- Links the steering gear's arm to one front wheel's steering arm, 252 mm between joint centres.
- At each end sits a bought rod end with an M10 right-hand stud. The stud's tip is 48 mm from the joint's centre and its thread is 29 mm long. A 5 mm jam nut locks it.
- The wheel's steering arm is 113 mm long. Toe must be adjustable with hand tools.
- Push and pull up to 1.8 kN when the steering motor peaks at full lock.
- Exposed to grass, stones and water.
- 120 a year.

Rod ends with male studs ask for a bar with a thread in each end. I cut 16 mm bright bar to 192 mm, so each face lies 30 mm from its joint's centre. The stud then reaches 18 mm into the bar, and the jam nut has room outside. The threads are 26 mm deep, and a stud can go in 6 mm further before its jam nut runs out of thread.

Free-cutting steel taps cleanly and is strong enough. Around the tapped hole the section is 122 mm², so 1.8 kN makes 15 MPa. Buckling of the bar isn't near: at 252 mm Euler's load is about 100 kN. Zinc plating keeps the rust off.

Both threads are right-handed, which saves a left-hand tap and special rod ends. The price is that toe is set with one joint unbolted, in half turns of 0.75 mm, about 0.4° at the wheel.

A bar that is round from end to end misses the need for hand tools: a spanner can't keep it from turning with the jam nut. So this one has two flats at mid-length, 13 mm across and 15 mm long. The bar is solid there, and keeps about 180 mm², more than around the tapped holes.

The part in build123d (millimetres):

```python
"""Tie rod. Both threads are right-handed: the toe is set in half turns of a rod end."""

import math
from build123d import *

FRONT_X = 382
KINGPIN_Y = 218
STEER_X = 404
PITMAN_L = 88
STEER_ARM = (112, 14)
PITMAN_CROSS = 20  # each tie rod starts this far beyond the centre line, so that the inner wheel turns further than the outer
ROD_END_IN = 30
FLATS = (13, 15)  # across and along the bar, at mid-length: a spanner holds it there against the jam nuts
TIE_L = math.dist((STEER_X + PITMAN_L, -PITMAN_CROSS), (FRONT_X + STEER_ARM[0], KINGPIN_Y + STEER_ARM[1]))
UP = (0, 0, 1)
DOWN = (0, 0, -1)
AHEAD = (1, 0, 0)
LEFT = (0, 1, 0)
HANGING = (Align.CENTER, Align.CENTER, Align.MAX)


def plane(origin, normal, x_dir=None):
    """The plane through origin; its x lies along the product's x unless that is its normal."""
    normal = Vector(normal).normalized()
    x_dir = Vector(x_dir or (AHEAD if abs(normal.X) < 0.9 else LEFT))
    return Plane(origin, x_dir - normal * x_dir.dot(normal), normal)


def rounded_face(corners):
    anticlockwise = sum(a[0] * b[1] - a[1] * b[0] for a, b in zip(corners, [*corners[1:], corners[0]])) > 0
    face = Face(Wire.make_polygon([c[:2] for c in corners][::1 if anticlockwise else -1]))
    for corner in corners:
        if len(corner) > 2 and corner[2]:
            face = face.fillet_2d(corner[2], [min(face.vertices(), key=lambda v: math.dist((v.X, v.Y), corner[:2]))])
    return face


def profile(*corners):
    """The half section of a round piece: corners (diameter, z), or (diameter, z, chamfer)."""
    points, path = [Vector(c[0] / 2, c[1]) for c in corners], []
    for k, (point, corner) in enumerate(zip(points, corners)):
        beside = (points[k - 1], points[(k + 1) % len(points)])
        path += [point + (other - point).normalized() * corner[2] for other in beside] if len(corner) > 2 else [point]
    add(rounded_face([(p.X, p.Y) for p in path]))


def drill(diameter, depth, points, face=Plane.XY):
    """Holes that go into the piece from points on a face."""
    with Locations(*[face.location * Pos(*p) for p in points]):
        Cylinder(diameter / 2, depth, align=HANGING, mode=Mode.SUBTRACT)


end = TIE_L / 2 - ROD_END_IN
with BuildPart() as piece:
    with BuildSketch(Plane.XZ):
        profile((0, -end), (16, -end, 0.5), (16, end, 0.5), (0, end))
    revolve(axis=Axis.Z)
    for way in (UP, DOWN):
        drill(10, 26, [(0, 0, end)], plane((0, 0, 0), way))
    with Locations(*[(0, s * (FLATS[0] + 16) / 2, 0) for s in (1, -1)]):
        Box(16, 16, FLATS[1], mode=Mode.SUBTRACT)

result = piece.part
```
